This is the top board of a jewelry box's hinged lid. It closes the lid's frame and gives the fingers something to lift.

Datum: the frame's rear outer face and the middle of its width.

- The frame is 258 mm wide outside and is glued under the board. Its inner faces are 121 mm left and right and 9 mm from the rear.
- The frame's front is 8 mm thick. Its outer face is 128 mm from the rear at the ends and 164 at the middle: a crown of 72 mm radius, 25 degrees each way, flanks 51.5 mm long, hollows of 80 mm radius.
- An oval medallion, 80 x 60 mm with 24 mm end radii, is glued on top, centred 82 mm from the rear.
- Fingers need at least 10 mm of overhang in front; nothing may project at the rear.
- The whole must stay within 320 mm wide and 195 mm from the rear.
- A 20 N push at the front edge; rooms at 30 to 65 % humidity.
- 3,000 a year.

A frame glued round a wide solid board could split it as humidity changes, so this is plywood, routed from 9 mm sheet on both faces.

Underneath, a 2 mm rebate leaves a raised field, 0.4 mm clear of the frame's inner faces, which locates the rails for gluing. The remaining 7 mm runs out over the frame, 13 mm at the front for the fingers, with gently waved sides up to 286 mm across.

The front and sides have a rounded nose 3.5 mm thick below a cove 7 mm wide. The rear edge is cut square and flush. On top, an oval recess 2 mm deep, with 0.4 mm of room all round, places the medallion and leaves 7 mm of board under it.

CAD program (CadQuery, mm):

```python
"""Lid top."""

from math import atan2, cos, degrees, radians, sin
import cadquery as cq

CASE_W = 258
CASE_D = 128
WALL, BACK_WALL = 8, 9
LIP = 4  # what is left of the frame's side rails where they are rebated at the corners
FIT = 0.4
INNER_HALF, BACK_L = CASE_W / 2 - WALL, CASE_W - 2 * LIP
BULGE, CROWN_R, HOLLOW_R, SWEEP = 36, 72, 80, 25
FLANK = (BULGE - (CROWN_R + HOLLOW_R) * (1 - cos(radians(SWEEP)))) / sin(radians(SWEEP))
WAVE_HALF = (CROWN_R + HOLLOW_R) * sin(radians(SWEEP)) + FLANK * cos(radians(SWEEP))
BOARD_W, BOARD_T, OVERHANG, CLIP_X, CLIP_R = 286, 7, 13, 125, 4
CREST_Y, SIDE_R, SIDE_SWEEP, RUN_OUT = -34, 150, 12, 20
COVE_W, COVE_H, COVE_R, NOSE_R = 7, 3.5, 3, 1.5
FIELD = 2  # raised field that locates the rails
MEDAL_L, MEDAL_W, MEDAL_END_R, MEDAL_Y = 80, 60, 24, -82
MEDAL_SINK = 2


def polar(length, angle):
    return cq.Vector(length * cos(radians(angle)), length * sin(radians(angle)))


def trace(line, start, heading, steps):
    """Carry `line` on from `start`: a number runs straight, (radius, angle) turns, to the left if positive."""
    at = cq.Vector(*start)
    for step in steps:
        if isinstance(step, tuple):
            radius, turn = step
            middle = at + polar(2 * radius * sin(radians(abs(turn) / 4)), heading + turn / 4)
            at = at + polar(2 * radius * sin(radians(abs(turn) / 2)), heading + turn / 2)
            line = line.threePointArc(middle, at)
            heading += turn
        else:
            at = at + polar(step, heading)
            line = line.lineTo(at.x, at.y)
    return line


def serpentine(out, half):
    """The run along the front, `out` outside the face of the case, from x = -half to half."""
    hollow = (HOLLOW_R - out, -SWEEP)
    return (-half, -CASE_D - out), 0, [half - WAVE_HALF, hollow, FLANK, (CROWN_R + out, 2 * SWEEP), FLANK, hollow, half - WAVE_HALF]


def plan(out, half, rear, gap=0):
    """Serpentine front, straight sides and back, `gap` smaller all round."""
    x, y = half - gap, -CASE_D - out + gap
    front = trace(cq.Workplane("XY").moveTo(-x, y), *serpentine(out - gap, x))
    return front.lineTo(x, -rear - gap).lineTo(-x, -rear - gap).close()


def board_outline():
    """Wavy sides, clipped corners and serpentine front; the sides run out past the back edge."""
    centre = cq.Vector(SIDE_R - BOARD_W / 2, CREST_Y)
    start = centre + polar(SIDE_R, 180 - RUN_OUT)
    corner_x = SIDE_R * (1 - cos(radians(SIDE_SWEEP))) - BOARD_W / 2
    corner_y = CREST_Y - 3 * SIDE_R * sin(radians(SIDE_SWEEP))
    side = [(SIDE_R, RUN_OUT + SIDE_SWEEP), (SIDE_R, -2 * SIDE_SWEEP)]

    line = cq.Workplane("XY").moveTo(start.x, start.y)
    line = trace(line, (start.x, start.y), 270 - RUN_OUT, side)
    line = line.lineTo(-CLIP_X, -CASE_D - OVERHANG)
    line = trace(line, *serpentine(OVERHANG, CLIP_X))
    line = line.lineTo(-corner_x, corner_y)
    line = trace(line, (-corner_x, corner_y), 90 + SIDE_SWEEP, side[::-1])
    return line.close()


def layer(outline, height):
    """One thickness of the board, its clipped corners blended."""
    return (
        outline.extrude(height)
        .edges("|Z")
        .filter(lambda e: e.Center().y < WALL - CASE_D and abs(e.Center().x) > BACK_L / 2 - COVE_W)
        .fillet(CLIP_R)
    )


def oval(inset=0):
    """The medallion's outline, of four arcs."""
    a, b, r = MEDAL_L / 2 - inset, MEDAL_W / 2 - inset, MEDAL_END_R - inset
    angle = 2 * degrees(atan2(b - r, a - r))
    big = r + (a - r) / sin(radians(angle))
    start = (-big * sin(radians(angle)), big - b - big * cos(radians(angle)))
    line = cq.Workplane("XY").moveTo(*start)
    return trace(line, start, -angle, [(big, 2 * angle), (r, 180 - 2 * angle)] * 2).close()


def board():
    """Plywood with a cove and a rounded nose on three edges; the back edge is square."""
    lower = layer(board_outline(), BOARD_T - COVE_H).faces("|Z").edges().fillet(NOSE_R)
    upper = layer(board_outline().offset2D(-COVE_W, "intersection"), COVE_H)
    body = lower.union(upper.translate((0, 0, BOARD_T - COVE_H)))
    shelf = body.faces("|Z").faces(">Z[1]").val()
    body = body.newObject(shelf.innerWires()[0].Edges()).fillet(COVE_R)
    behind = cq.Workplane("XY").box(2 * BOARD_W, BOARD_W, 4 * BOARD_T, centered=(True, False, True))
    return body.cut(behind)


def field():
    return plan(-WALL, INNER_HALF, BACK_WALL, FIT)


medallion = oval(-FIT).extrude(MEDAL_SINK).translate((0, MEDAL_Y, BOARD_T - MEDAL_SINK))

result = board().union(field().extrude(-FIELD)).cut(medallion)
```
